- Cushions a steel stop dog at the end of a robot's turn. One sits on each side of the dog, as mirror images.
- Datum: an M6 tapped hole in a flat seat on the base.
- The dog's flat flank arrives 15 mm to one side of the hole. It covers from 47 mm on the outer side of the hole to past 13 mm on the inner, starting 3 mm above the seat. The dog's pivot lies 19 mm along from the hole, on the inner side.
- A cast lug stands 15 mm to the other side.
- The screw carries a steel bush, 15 mm across and 20 long, under a 20 mm washer.
- A stop pin sweeps past 38 mm above the seat.
- Load: 26 kN at the drive's peak torque, now and then.
- Metal dust, 5 to 40 °C.
- 800 a year.

A block that fills the 30 mm between dog and lug works in pure compression, and the screw only keeps it in place. It is 64 mm long and 32 high, which leaves 6 mm under the sweeping pin.

The dog bears on about 60 x 29 mm, so 26 kN gives 15 MPa on average. It turns about its pivot, so the outer end is squeezed most, at about 27 MPa. Polyurethane of 95 Shore A should yield about 9 mm there, still to be tested.

The screw must not squeeze the block, so its preload goes through the steel bush in a 15 mm hole. A 21 mm counterbore, 12 deep, brings the top down to the bush's 20 mm and sinks the washer and screw head.

The outline is the same from either side of its long middle line, so one part serves both places. It is milled from cast block; 800 a year would not repay a mould.

CAD program (CadQuery, mm):

```python
"""Stop buffer. Polyurethane of 95 Shore A. It should take the drive's peak torque in about 9 mm, still to be tested; in a crash at full speed the stop pin bends, and is renewed."""

import cadquery as cq

BUFFER = (64, 30, 32)
BUFFER_HEEL = 13
DAMPER_RUBBER = 20
# bore, outside, width
DAMPER_SLEEVE, DAMPER_WASHER = (6.4, 15, DAMPER_RUBBER), (6.4, 20, 1.5)

length, thickness, height = BUFFER
_, sleeve_outside, sleeve_width = DAMPER_SLEEVE
_, washer_outside, _ = DAMPER_WASHER

buffer = (
    cq.Workplane("XY")
    .center(BUFFER_HEEL - length / 2, 0)
    .rect(length, thickness)
    .extrude(height)
    .edges("|Z")
    .fillet(3)
)

# stepped hole for the damper's sleeve and washer
buffer = (
    buffer.faces(">Z")
    .workplane(origin=(0, 0, height))
    .cboreHole(sleeve_outside, washer_outside + 1, height - sleeve_width)
)

result = buffer
```
